A 60 mm servo drives the vertical screw of a cutting head through a toothed belt, and needs a stand on the saddle. Datum: the saddle's flat top, on its centre line; y points to the screw.

The motor hangs shaft up. Its axis is at y 51 and its flange face at height 103; spigot 50, four M5 screws on a 70 circle, flange 7.5 thick. The body is 115 long and dips into a pocket that begins at y 17. The pulley's underside is at height 114. The saddle has M6 threads at y -9, 20 to each side.

The belt runs at height 128 and pulls up to 150 N toward +y. Its centre distance must adjust by 2 mm each way. Output is 200 a year.

One Z-shaped strip of 5 mm S235 does the job, laser cut, bent twice, then bored and tapped for the motor, and zinc plated. The top plate holds the motor from above, and at 5 mm it leaves 6 mm under the pulley. It also gives the M5 screws nearly a full diameter of thread.

The upper bend ends 6 mm from the spigot's hole and under 4 mm from the rear M5 holes. Cut to size beforehand, they would be pulled out of shape. The laser therefore opens the spigot's hole to 40 mm only; after bending it is bored to 50.2, and the four M5 holes are drilled and tapped.

The upright stands at y 10 to 15, just before the pocket and 6 mm behind the motor. The foot points backward to the two saddle threads. Its holes are 6.6 x 11 slots, so the whole stand slides 2.5 mm each way to tension the belt.

At 68 mm wide, the upright sees 150 x 123 / 283 = 65 MPa at its root. It is springy: I estimate 0.6 to 0.9 mm at the belt under full pull. The belt is therefore tensioned with that in hand, and the first machine will show whether a gusset is needed.

The part in OpenSCAD (millimetres):

```openscad
// Z motor stand. Here z = 0 is the saddle's underside; its top, the brief's datum, lies at z = 39.

$fn = 96;
eps = 0.01;

CORNERS = [45, 135, 225, 315];
SERVO_RING_D = 70;
SERVO_PILOT_D = 50;
SADDLE_H = 39;
SADDLE_FRONT = 120;
STAND_HOLES = [for (x = [-20, 20]) [x, -9, SADDLE_H]];
Z_PLATE_T = 14;
Z_DROP = 94;
Z_SCREW_Y = 22;
PULLEY_TEETH = 30;
BELT_PITCH = 3;
BELT_L = 300;
BELT_SPAN = (BELT_L - PULLEY_TEETH * BELT_PITCH) / 2;
Z_MOTOR_FACE = 236;
STAND_T = 5;
STAND_W = 68;
STAND_SEAT = [0, SADDLE_FRONT + Z_PLATE_T + Z_SCREW_Y - BELT_SPAN, Z_MOTOR_FACE - Z_DROP];

function arc(centre, r, from, to, steps = $fn / 4) =
    [for (i = [0 : steps])
        let (a = from + (to - from) * i / steps)
        centre + r * [cos(a), sin(a)]];

// Sheet folded up from the foot and forward over the motor; inside radii of one thickness.
module folded(foot, web, seat, front, t, width) {
    low = [web - 2 * t, foot + 2 * t];
    high = [web + t, seat - t];
    rotate([90, 0, 90])
        linear_extrude(width, center = true)
            polygon(concat(
                [[-22, foot]],
                arc(low, 2 * t, -90, 0),
                arc(high, t, 180, 90),
                [[front, seat], [front, seat + t]],
                arc(high, 2 * t, 90, 180),
                arc(low, t, 0, -90),
                [[-22, foot + t]]
            ));
}

module hole(d, depth) {
    translate([0, 0, -eps])
        cylinder(d = d, h = depth + 2 * eps);
}

module rounded(size, r, length) {
    translate([0, 0, -eps])
        linear_extrude(length + 2 * eps)
            offset(r = r)
                square([size[0] - 2 * r, size[1] - 2 * r], center = true);
}

module stand() {
    y = STAND_SEAT[1];
    z = STAND_SEAT[2];
    difference() {
        folded(SADDLE_H, y - 36, z, y + 34, STAND_T, STAND_W);
        translate(STAND_SEAT) {
            hole(SERVO_PILOT_D + 0.2, STAND_T);
            for (a = CORNERS)
                rotate([0, 0, a])
                    translate([SERVO_RING_D / 2, 0, 0])
                        hole(5, STAND_T);
        }
        for (p = STAND_HOLES)
            translate(p)
                rounded([6.6, 11], 3.2, STAND_T);
    }
}

stand();
```
